At the wrist of a robot arm, a forearm turns on a pin fixed in an upright leg. Starting from the leg's outer face, the pin passes through 18 mm of leg (15 mm hole), a 23.05 mm spacer, the inner ring of a bearing (15 mm bore, 15.9 mm wide) and a 3.05 mm spacer. An M12 washer 2.5 mm thick and a nut 10.8 mm high close the stack, and must clamp all of it. The middle of the bearing is 31 mm from the leg. There, allow for 200 N of weight and a tilting moment of 21 N m as the arm swings. Five a year, used indoors.

The stack adds up to 60 mm. I make the 15 mm shank 59 mm long, 1 mm short, so the washer presses on the last spacer and never on the pin's shoulder. The M12 end is 17 mm long, which leaves 2.7 mm showing beyond the nut.

At the leg the pin bends with 21 + 200 x 0.031 = 27 N m. A 15 mm section then sees 27,000 / 331 = 82 MPa, many times over the arm's life, so I choose 42CrMo4 and not a mild steel.

The head is 28 mm across and 3 mm high and pulls against the leg. On a plain round head, only friction keeps the pin from turning with the nut, and a nut that sits tight may not come off. So the head has two flats, 24 mm across, for a spanner. The shank is turned 0.02 mm under size, to slide through the ring and the leg. A 9.4 mm undercut, 3 mm long, lets the threading tool run out. It ends under the washer, so the nut turns on full thread. Chamfers lead the pin in.

The part in build123d (millimetres):

```python
"""Nut pin, which ends in an M12 thread. Its head bears on the leg's outer face at z = 0, and the shank runs down from there."""

from build123d import *

LEAD_IN = 0.5
SLIP = 0.02  # off a pin or shaft that slides into its seat
ROD_BEARING = (15, 35, 15.9, 21.4)  # 3202: two rows, since the links lie side by side and tilt their pins
THICK, GAP = 18, 2  # a link, and the air between two
LAYER = THICK + GAP
ROD_RECESS = (THICK - ROD_BEARING[2]) / 2
ROD_PIN = (ROD_BEARING[0], 28, 2, 8, 16)
TALL_HEAD = 3  # of the pins that no link passes over
HEAD_FLATS = 24  # across the head, for the spanner that holds the pin against its nut
NEXT = GAP + ROD_RECESS
NUT_PIN_THREAD = 17
UP = (Align.CENTER, Align.CENTER, Align.MIN)


def barrel(d, start, end, mode=Mode.ADD):
    with Locations((0, 0, min(start, end))):
        Cylinder(d / 2, abs(end - start), align=UP, mode=mode)


def groove(d, start, end):
    """Turns the piece down to d between two heights."""
    with BuildSketch(Plane.XZ) as cut:
        with Locations((d / 2, min(start, end))):
            Rectangle(d, abs(end - start), align=Align.MIN)
    revolve(cut.sketch, Axis.Z, mode=Mode.SUBTRACT)


def break_rims(builder, *rims, size=LEAD_IN):
    """Chamfers the round edges given as (diameter, height)."""
    circles = builder.edges().filter_by(GeomType.CIRCLE)
    chamfer([e for e in circles if any(abs(2 * e.radius - d) < 1e-3 and abs(e.arc_center.Z - z) < 1e-3 for d, z in rims)], size)


NUT_PIN_GRIP = THICK + NEXT + LAYER + ROD_BEARING[2] + NEXT - 1

d, head, high = *ROD_PIN[:2], TALL_HEAD
with BuildPart() as pin:
    barrel(head, 0, high)
    barrel(d - SLIP, -NUT_PIN_GRIP, 0)
    barrel(12, -NUT_PIN_GRIP - NUT_PIN_THREAD, -NUT_PIN_GRIP)
    groove(9.4, -NUT_PIN_GRIP - 3, -NUT_PIN_GRIP)
    break_rims(pin, (head, high), (d - SLIP, -NUT_PIN_GRIP))
    break_rims(pin, (12, -NUT_PIN_GRIP - NUT_PIN_THREAD), size=1.2)
    with PolarLocations(head / 2, 2):
        Box(head - HEAD_FLATS, head, high, align=UP, mode=Mode.SUBTRACT)

result = pin.part
```
